Where a vacuum interrupter's steel end cap meets its ceramic tube, metal, ceramic and vacuum come together, and a strong electric field there would start a flashover. This part screens that seam from inside. One design serves both ends. The datum is the cap's inner floor.

- Cap: floor flat to 57 mm across, wall 65 mm inside. The seam lies 9.5 mm from the floor.
- Ceramic bore: 60 mm, not to be touched.
- On the floor's middle stands a bellows 38 mm across at one end, and a getter ring 37 mm across at the other.
- A middle shield, 57 mm across and floating at about half the voltage, begins 28.5 mm from the floor at the nearer end. Keep at least 12 mm from it.
- 75 kV impulse across the whole interrupter.
- Vacuum; the interrupter is closed in a vacuum furnace.
- 7,200 a year.

To take the field off the seam, metal at the cap's own voltage has to stand in front of it. A cup with an open floor does this, set on the cap with its wall rising past the seam.

It is 16 mm high, so it overlaps the seam by 6.5 mm. More height would screen better but bring the rim closer to the middle shield. As it is, 12.5 mm of vacuum remain lengthwise, which at half the impulse is 37.5 / 12.5 = 3 kV/mm on average.

The wall is 56 mm outside, which leaves 2 mm to the ceramic and fits on the cap's flat floor. The 39 mm hole passes both the bellows and the getter ring, so the same piece goes in at either end. Between the hole and the rounded corner a flat ring 4.5 mm wide remains for the braze.

The cup only carries itself, so 1 mm stainless sheet is enough. It stands the furnace, and 7,200 a year justify a drawing tool.

The part in FreeCAD (millimetres):

```python
"""End shield. It takes the field off the seam between cap and ceramic."""

import FreeCAD as App
import Part
from FreeCAD import Vector

END_SHIELD = (56, 16, 1, 3)
END_SHIELD_HOLE = 39


def cup_form(size, inset=0):
    """The solid form of a drawn cup's outside, or inset by its sheet of its inside."""
    d, high, t, inside = size
    form = Part.makeCylinder(d / 2 - inset, high - inset, Vector(0, 0, inset))
    bottom = [e for e in form.Edges if abs(e.CenterOfMass.z - inset) < 1e-4]
    return form.makeFillet(inside + t - inset, bottom)


size = END_SHIELD
hole = Part.makeCylinder(END_SHIELD_HOLE / 2, size[2])

outside, inside = cup_form(size), cup_form(size, size[2])
result = outside.cut(inside).cut(hole).removeSplitter()
Part.show(result)
```
